One battery race car a year needs a mount for its rear right wheel drive; measured from the axle's axis and the mount's wheel-side face, two flanged bearings (3 x 6 x 2.5 mm) have their flanges at 0 and 17 mm inboard, and the motor (can Ø23.8 x 26.9, boss Ø6.45, two M3 holes 17 apart on a level line) lies inboard, its axis 16.0 ahead and 2.8 below. The chassis's top is 9.5 mm below the axle, with a window 22 long and 29.5 wide that the motor dips into, and M2.5 screws coming up 8 behind the axle at 5.5 and 13.5 inboard, and 31.75 ahead at 3.5 inboard; a cross brace lies 9 above the axle, with screws over the first two. A gear turns 1.6 mm outside the face, and a hard landing lifts the tyre with 22 N, 21.5 mm outboard.

The landing load hangs outside both bearings: about 22 x 22.2 / 15.7 = 31 N on the inner one and 53 N on the outer. Both seats must therefore stay in line, so they are bored in one piece, milled from 6061-T6.

A solid block, 7 mm long and 17 wide, stands behind the axle. It carries a 2.5 mm side wall and, at its inboard end, a 2.5 mm lug, each with a Ø5.99 seat for a pressed bearing.

The wall runs forward past the motor to a foot 7 mm wide. The pocket between leaves 0.6 mm ahead of the can and 0.2 behind it. The motor's M3 holes are countersunk, so that no head reaches the gear.

Five blind M2.5 threads, 5.3 mm deep, take the chassis and brace screws. The wall's top slopes down to the foot, which saves metal where only the motor hangs.

CAD program (CadQuery, mm):

```python
"""Rear right bracket. The origin lies on the axle's axis, in the wheel-side face; x runs to the rear, y up and, once mirrored, z inboard."""

from math import cos, radians, sin
import cadquery as cq

FRAME_T = 2
LEAD_IN = 0.3
PITCH = {1.6: 0.35, 2: 0.4, 2.5: 0.45, 3: 0.5}
CSK_D = {2.5: 5.6, 3: 6.72}  # ISO 10642 heads
TAP_DEPTH, DRILL_DEPTH = 5.3, 6.5  # blind tapped holes
SMALL_BEARING = (3, 6, 2.5)  # MF63ZZ: bore, outside, width
SMALL_SEAT = SMALL_BEARING[1] - 0.01
TYRE_D = 41
AXLE_Z = TYRE_D / 2
DRIVE_MODULE, PINION_TEETH, WHEEL_TEETH = 0.5, 9, 56  # tooth counts
DRIVE_CENTRES = DRIVE_MODULE * (PINION_TEETH + WHEEL_TEETH) / 2
MOTOR_DROP = 10  # degrees below the axle
MOTOR_X, MOTOR_Y = -DRIVE_CENTRES * cos(radians(MOTOR_DROP)), -DRIVE_CENTRES * sin(radians(MOTOR_DROP))
MOTOR_HOLES = 17
WALL_T, MOTOR_PILOT_D, MOTOR_SCREW_D = 2.5, 6.5, 3.4
BRACKET_TOP, BRACKET_W = 9, 17
BLOCK_X0, BLOCK_X1, LUG_X = 4.5, 11.5, -3.9
BRACE_X = (BLOCK_X0 + BLOCK_X1) / 2
BRACE_HOLES = (5.5, 13.5)  # in from the outer face
SLOPE_X, NOSE_TOP = -31, -0.5
REAR_NOSE = (-35, -28.5, 7)  # from x, to x, width
REAR_FOOT = (sum(REAR_NOSE[:2]) / 2, REAR_NOSE[2] / 2)
CHASSIS_Z = 9  # a sharp 10 degree crest rises 7.7 between the axles, and the tyres give 0.35
DECK_Z = CHASSIS_Z + FRAME_T


def tapped_hole(d, thread=TAP_DEPTH, drill=DRILL_DEPTH):
    """A blind tapped hole that goes down from z = 0."""
    core = d - PITCH[d]
    profile = [(0, 0), (0, -drill - 0.3 * core), (core, -drill), (core, -thread), (d, -thread), (d, 0)]
    return (
        cq.Workplane("XZ")
        .polyline([(x / 2, z) for x, z in profile])
        .close()
        .revolve(360, (0, 0), (0, 1))
        .val()
    )


bottom = DECK_Z - AXLE_Z
nose_x0, nose_x1, nose_w = REAR_NOSE
through = 4 * BRACKET_TOP

# The side wall's outline
side = (
    cq.Workplane("XY")
    .polyline([
        (BLOCK_X1, bottom),
        (BLOCK_X1, BRACKET_TOP),
        (0, BRACKET_TOP),
        (SLOPE_X, NOSE_TOP),
        (nose_x0, NOSE_TOP),
        (nose_x0, bottom),
    ])
    .close()
    .extrude(-BRACKET_W)
    .edges(cq.selectors.NearestToPointSelector((SLOPE_X, NOSE_TOP, -BRACKET_W / 2)))
    .fillet(4)
)

# Seen from above: wall, block, lug and nose, with room for the motor
plan = (
    cq.Workplane("XZ")
    .polyline([
        (nose_x0, 0),
        (BLOCK_X1, 0),
        (BLOCK_X1, -BRACKET_W),
        (LUG_X, -BRACKET_W),
        (LUG_X, WALL_T - BRACKET_W),  # the gap between wall and lug
        (BLOCK_X0, WALL_T - BRACKET_W),
        (BLOCK_X0, -WALL_T),
        (nose_x1, -WALL_T),
        (nose_x1, -nose_w),  # the nose is narrower than the block
        (nose_x0, -nose_w),
    ])
    .close()
    .extrude(through / 2, both=True)
)
part = side.intersect(plan)

# MF63ZZ seats
outer = cq.Workplane("XY")
inner = cq.Workplane(cq.Plane((0, 0, -BRACKET_W), (1, 0, 0), (0, 0, -1)))
for face in (outer, inner):
    part = (
        part.copyWorkplane(face)
        .pushPoints([(0, 0)])
        .cskHole(SMALL_SEAT, SMALL_SEAT + 2 * LEAD_IN, 90, WALL_T)
    )

part = (
    part.copyWorkplane(outer)
    .pushPoints([(MOTOR_X, MOTOR_Y)])
    .hole(MOTOR_PILOT_D, WALL_T)  # pilot for the motor's boss
    .copyWorkplane(outer)
    .pushPoints([(MOTOR_X + s * MOTOR_HOLES / 2, MOTOR_Y) for s in (-1, 1)])
    .cskHole(MOTOR_SCREW_D, CSK_D[3], 90, WALL_T)
)

# Blind tapped holes: mouth, the way that the face looks
taps = [((BRACE_X, y, -z), (0, way, 0)) for y, way in ((BRACKET_TOP, 1), (bottom, -1)) for z in BRACE_HOLES]
taps.append(((REAR_FOOT[0], bottom, -REAR_FOOT[1]), (0, -1, 0)))
for at, way in taps:
    part = part.cut(tapped_hole(2.5).moved(cq.Plane(at, (1, 0, 0), way).location))

result = part.mirror("XY")
```
